Everything that steers a spraying drone sits on this one carrier under its front beam, so that it can be wired on the bench.

Datum: centre of the beam's underside; y rearward, z up.
- The beam leans 6.4° forward, and these axes lean with it: what faces forward looks 6.4° below level when the drone stands on level ground. Its rotors lean 2.5° forward, so it hovers with the nose 2.5° up, and the look is then 3.9° below level.
- Beam: M4 threads at x = ±45 and ±80, y = 0. Frame screw heads at x = ±113 and ±135 must stay reachable from below.
- On top: signal board, holes 130 x 44 mm about y = 54; flight controller, 170 g, holes 114 x 38 about y = 111.
- Underneath, at y = 54: ground radar, screws at x = ±16.
- Facing forward at y = -22: radar and camera, about 200 g together, screws at x = ±16, z = -25 and -72.
- Aerials, M8 studs, at (±140, 128); nose-cover posts, M5, at (±140, 108); cable ways of 20 mm at (±98, 56).
- Room: x ±160, back to y = 140.
- Sensors must keep their aim. Spray; 500 a year.

The sensors face down and forward, so the tray is one sheet with a single tab folded down at the front. Radar and camera then keep their angle to the controller without a joint that could slip. With one bend and many holes, laser cutting and a press brake suit 500 a year.

The sheet is 5052-H32, 3.04 mm thick. The tray reaches about 120 mm behind the beam and also holds the rear of the nose cover, so I choose thickness for stiffness; the weight alone would need less. The alloy takes the 4 mm inside radius of the bend without cracking.

The tab is 52 mm wide and ends 84 mm below the beam. Beside the beam the plan narrows to x = ±96, which leaves the frame's screw heads free. Behind it the plan widens to ±149, for the aerials and posts. Three small holes just behind the beam take cable ties for the leads to the tab.

The model, in OpenSCAD:

```openscad
// Avionics tray. Under the front beam; its tab carries the radar and the camera.
// Here z = 0 is the beam's mid-height, 30 mm above the brief's datum.

$fn = 96;
eps = 0.01;

CROSS_H = 60;
CANOPY_SCREW = [140, 108];
WHIP_AT = [140, 128];
TRAY_T = 3.04;
TRAY_BEND_R = 4;
TIE_X = [-63, -74, -85];
TIE_Y = 26;
TRAY_Z = -CROSS_H / 2 - TRAY_T;
TRAY_HALF = 149;
TRAY_END = 138;
TAB_Y = -22;
TAB_HALF = 26;
TAB_Z = -114;
TRAY_SCREWS = [for (x = [-80, -45, 45, 80]) [x, 0]];
TRAY_WAY = [-98, 56];
GROMMET_D = 20;
HUB_AT = [0, 54];
HUB_HOLES = [130, 44];
CONTROLLER_AT = [0, 111];
CONTROLLER_HOLES = [114, 38];
RADAR_Z = -55;
GIMBAL_Z = -102;
TERRAIN_Y = 54;
UNIT_PITCH = 32;
CLEAR_M3 = 3.4;
CLEAR_M4 = 4.5;
CLEAR_M5 = 5.5;

function xy(c) = [c[0], c[1]];
function unit(v) = v / norm(v);

// Points of the arc that rounds corner p, between its neighbours a and b.
function arc(a, p, b, r) =
    let (
        u = unit(a - p),
        v = unit(b - p),
        half = acos(u * v) / 2,
        centre = p + unit(u + v) * r / sin(half),
        start = p + u * r / tan(half) - centre,
        from = atan2(start[1], start[0]),
        sweep = sign(cross(p - a, b - p)) * (180 - 2 * half),
        steps = ceil($fn * abs(sweep) / 360)
    )
    [for (i = [0 : steps]) centre + r * [cos(from + sweep * i / steps), sin(from + sweep * i / steps)]];

// A face from corners [x, y, radius]; radius 0 is a sharp corner.
module outline(corners) {
    n = len(corners);
    polygon([
        for (i = [0 : n - 1])
            let (c = corners[i])
            each c[2] == 0
                ? [xy(c)]
                : arc(xy(corners[(i + n - 1) % n]), xy(c), xy(corners[(i + 1) % n]), c[2])
    ]);
}

function both_sides(corners) = concat(
    corners,
    [for (i = [len(corners) - 1 : -1 : 0]) [-corners[i][0], corners[i][1], corners[i][2]]]
);

function grid(size, at = [0, 0]) =
    [for (i = [-1, 1], j = [-1, 1]) [at[0] + i * size[0] / 2, at[1] + j * size[1] / 2]];

// [x, y, diameter]
TRAY_HOLES = [
    for (p = concat(TRAY_SCREWS, grid(CONTROLLER_HOLES, CONTROLLER_AT))) [p[0], p[1], CLEAR_M4],
    for (p = grid(HUB_HOLES, HUB_AT)) [p[0], p[1], CLEAR_M3],
    for (side = [1, -1]) [side * UNIT_PITCH / 2, TERRAIN_Y, CLEAR_M4],
    for (side = [1, -1]) [side * WHIP_AT[0], WHIP_AT[1], 8.5],
    for (side = [1, -1]) [side * TRAY_WAY[0], TRAY_WAY[1], GROMMET_D],
    for (side = [1, -1]) [side * CANOPY_SCREW[0], CANOPY_SCREW[1], CLEAR_M5],
    for (x = TIE_X) [x, TIE_Y, CLEAR_M4]
];
TAB_HOLES = [for (z = [RADAR_Z, GIMBAL_Z], side = [1, -1]) [side * UNIT_PITCH / 2, z]];
TRAY_PLAN = [
    [TAB_HALF, -14, 0],
    [TAB_HALF, -10, 2],
    [96, -10, 6],
    [96, 24, 6],
    [TRAY_HALF - 8, 24, 6],
    [TRAY_HALF, 90, 0],
    [TRAY_HALF, TRAY_END, 6]
];

top = TRAY_Z + TRAY_T;

module plate() {
    translate([0, 0, TRAY_Z])
        linear_extrude(height = TRAY_T)
            outline(both_sides(TRAY_PLAN));
}

module tab() {
    translate([-TAB_HALF, 0, 0])
        rotate([90, 0, 90])
            linear_extrude(height = 2 * TAB_HALF)
                outline([
                    [-14 + eps, top, 0],
                    [TAB_Y, top, TRAY_BEND_R + TRAY_T],
                    [TAB_Y, TAB_Z, 0],
                    [TAB_Y + TRAY_T, TAB_Z, 0],
                    [TAB_Y + TRAY_T, TRAY_Z, TRAY_BEND_R],
                    [-14 + eps, TRAY_Z, 0]
                ]);
}

difference() {
    union() {
        plate();
        tab();
    }
    for (h = TRAY_HOLES)
        translate([h[0], h[1], TRAY_Z - eps])
            cylinder(d = h[2], h = TRAY_T + 2 * eps);
    for (h = TAB_HOLES)
        translate([h[0], TAB_Y - eps, h[1]])
            rotate([-90, 0, 0])
                cylinder(d = CLEAR_M4, h = TRAY_T + 2 * eps);
}
```
